A robot's pedestal stands on four square tubes, welded to a floor plate. In an emergency stop the floor anchors pull at the plate just outside the tubes. This part stiffens the corner between tube and plate beside each anchor.

- Tube: 200 mm square, 10 mm wall, S235, upright. The part stands on the middle of an outer face.
- Floor plate: 20 mm thick, S235. It reaches 150 mm beyond that face.
- Anchor: M20, 60 mm from the tube's face and 60 mm to one side of the part's mid-plane. Keep a 45 mm radius round it free for drill and socket.
- Load: the anchor holds the plate down with up to 32 kN when the pedestal rocks away from it.
- Indoors, painted together with the pedestal.
- 8,000 a year.

The anchor's pull, 60 mm from the tube, makes 32 kN x 60 mm = 1.92 kN·m at the tube's face. A flat triangular plate welded to both neighbours carries it edge-on. S235 matches them and welds without preheating.

At 12 mm thick and 160 mm high, the edge on the tube has a section modulus of 12 x 160² / 6 = 51,200 mm³. That gives 38 MPa even if the floor plate takes no share, which leaves room for weld fatigue.

The foot runs out 130 mm. It passes the anchor and leaves 20 mm of plate for the weld to turn round the end. Both tips end in 15 mm lands, since a sharp point would melt away under the arc. The nearer side stays 54 mm from the anchor's centre.

The inner corner is square, so the tube's own weld must stop on either side of it. A laser cuts the outline from plate, with no bends or holes.

CAD program (build123d, mm):

```python
"""Gusset, drawn lying on its side: X runs out from the tube's face, Y up from the floor plate, and the mid-plane is at Z = 6."""

from types import SimpleNamespace as Sizes
from build123d import *

GUSSET = Sizes(out=130, high=160, thick=12)

with BuildPart() as part:
    with BuildSketch():
        Polygon((0, 0), (GUSSET.out, 0), (GUSSET.out, 15), (15, GUSSET.high), (0, GUSSET.high), align=None)
    extrude(amount=GUSSET.thick)

result = part.part
```
